Battery tiers stack on one another. Each needs a watertight floor that also stands on the tier below.

Datum: middle of the tier, at the face it stands on; y back, z up.

- Housing walls start at z = 2 mm. Inner faces: x = ±303.5, y = ±118.5; 45° front bevels of 35 mm; rear corners of radius 8.5.
- Below: a steel frame. Its lid starts 3 mm inside those faces, top at z = 4.
- Plug at (235, 0): body 31.4 x 125.4 mm passes up through the floor. Under the floor lie its 2 mm gasket, 2.5 mm flange and a 3.5 mm seal on the lid. Its four 6 mm nuts: x = 221 and 249, y = ±76.
- Handle pockets on the floor at x = ±277: mouths 131 x 31 mm along y, flanges out to x = ±298.5.
- Guide posts: 6 mm spigots at (±268, ±77).
- Load: 3.4 kN from above; 23 kg of cells on beams.
- IP65.
- 40,000 a year.

The weight must bypass the lid below, and only a narrow strip along the walls is free for it. So the floor is a tray turned upside down, whose 1.5 mm rim stands on that strip. Its area is about 2,450 mm², and 3,400 / 2,450 = 1.4 N/mm². The rim reaches 2 mm below the walls, so their edges carry nothing.

The space under the floor is 12 mm deep: lid 4, seal 3.5, flange 2.5 and gasket 2.

I draw the tray from one DC01 blank. Folded, it would have six corner joints to weld tight. Drawing needs rounded corners: 6 mm at the bevels, which leaves about 0.4 mm to the walls, and 8.5 mm at the rear. The edge between floor and rim has a 4.5 mm outside radius. The floor is then flat out to x = 299, just past the pocket flanges.

The plug's window leaves 0.5 mm all round. Pocket mouths and the holes for nuts and posts are pierced after drawing. The pan is welded into its housing, then powder-coated.

The model, in FreeCAD:

```python
"""Floor pan. Its rim reaches below the housing's walls, carries the tier and lies behind the 2 mm gap between two tiers' walls."""

import math
import FreeCAD as App
import Part
from FreeCAD import Vector

WIDTH, DEPTH, BEVEL = 610, 240, 36
WALL = 1.5
DIE_R = 3
SEALED_NUT_D = 6
BACK_R = 10
RECESS, PAN_R = 12, 6  # room under the floor for the lid below
FLOOR_Z = RECESS + WALL
HANDLE_X = 277
HANDLE_SPAN = 100
HANDLES = [(-HANDLE_X, 0), (HANDLE_X, 0)]
POCKET_W = 22
POSTS = [(x, y) for x in (-268, 268) for y in (-77, 77)]
POST_SPIGOT = 6
CONNECTOR_X = 235
SHROUD = (26, 120, 5)
PLUG_SCREWS = [(x, y) for x in (-14, 14) for y in (-76, 76)]
PLUG_WINDOW = 3.2  # round the shroud, the part of the socket below that enters the plug
REACH = 2 * FLOOR_Z  # height of the cutters, from z = 0


def shifted(points, by):
    return [(x + by[0], y + by[1]) for x, y in points]


def plan_corners(inset=0):
    """The tower's outline from above, anticlockwise from the rear left corner."""
    x, y, bevel = WIDTH / 2 - inset, DEPTH / 2 - inset, BEVEL - inset * (2 - math.sqrt(2))
    return [(-x, y), (-x, bevel - y), (bevel - x, -y), (x - bevel, -y), (x, bevel - y), (x, y)]


def upright_edges(solid, height):
    return [e for e in solid.Edges if abs(e.CenterOfMass.z - height / 2) < 0.01]


def block(inset, front_r, height, top_r):
    """The plan raised to a height, with its corners and its top edge rounded."""
    points = [Vector(x, y, 0) for x, y in plan_corners(inset)]
    solid = Part.Face(Part.makePolygon(points + points[:1])).extrude(Vector(0, 0, height))
    front = [e for e in upright_edges(solid, height) if e.CenterOfMass.y < 0]
    solid = solid.makeFillet(front_r, front)
    back = [e for e in upright_edges(solid, height) if e.CenterOfMass.y > 0]
    solid = solid.makeFillet(max(BACK_R - inset, front_r), back)
    top = [e for e in solid.Edges if abs(e.CenterOfMass.z - height) < 0.01]
    return solid.makeFillet(top_r, top)


def rounded(size, grow, at):
    """A rectangular cutter of size (x, y, corner radius), grown all round."""
    x, y = size[0] + 2 * grow, size[1] + 2 * grow
    box = Part.makeBox(x, y, REACH, Vector(at[0] - x / 2, at[1] - y / 2, 0))
    return box.makeFillet(size[2] + grow, upright_edges(box, REACH))


def discs(d, at):
    return [Part.makeCylinder(d / 2, REACH, Vector(x, y, 0)) for x, y in at]


def slots(length, width, at):
    """Cutters with round ends, long in y."""
    r = width / 2
    h = length / 2 - r
    outline = Part.Wire([
        Part.LineSegment(Vector(r, -h, 0), Vector(r, h, 0)).toShape(),
        Part.Arc(Vector(r, h, 0), Vector(0, h + r, 0), Vector(-r, h, 0)).toShape(),
        Part.LineSegment(Vector(-r, h, 0), Vector(-r, -h, 0)).toShape(),
        Part.Arc(Vector(-r, -h, 0), Vector(0, -h - r, 0), Vector(r, -h, 0)).toShape(),
    ])
    slot = Part.Face(outline).extrude(Vector(0, 0, REACH))
    return [slot.translated(Vector(x, y, 0)) for x, y in at]


part = block(WALL, PAN_R, FLOOR_Z, DIE_R + WALL)
part = part.cut(block(2 * WALL, PAN_R - WALL, RECESS, DIE_R))

mouth = POCKET_W + 2 * (DIE_R + WALL)
cutters = slots(HANDLE_SPAN + mouth, mouth, HANDLES)
cutters.append(rounded(SHROUD, PLUG_WINDOW, (CONNECTOR_X, 0)))
cutters += discs(SEALED_NUT_D, shifted(PLUG_SCREWS, (CONNECTOR_X, 0)))
cutters += discs(POST_SPIGOT, POSTS)

result = part.cut(cutters)
Part.show(result)
```
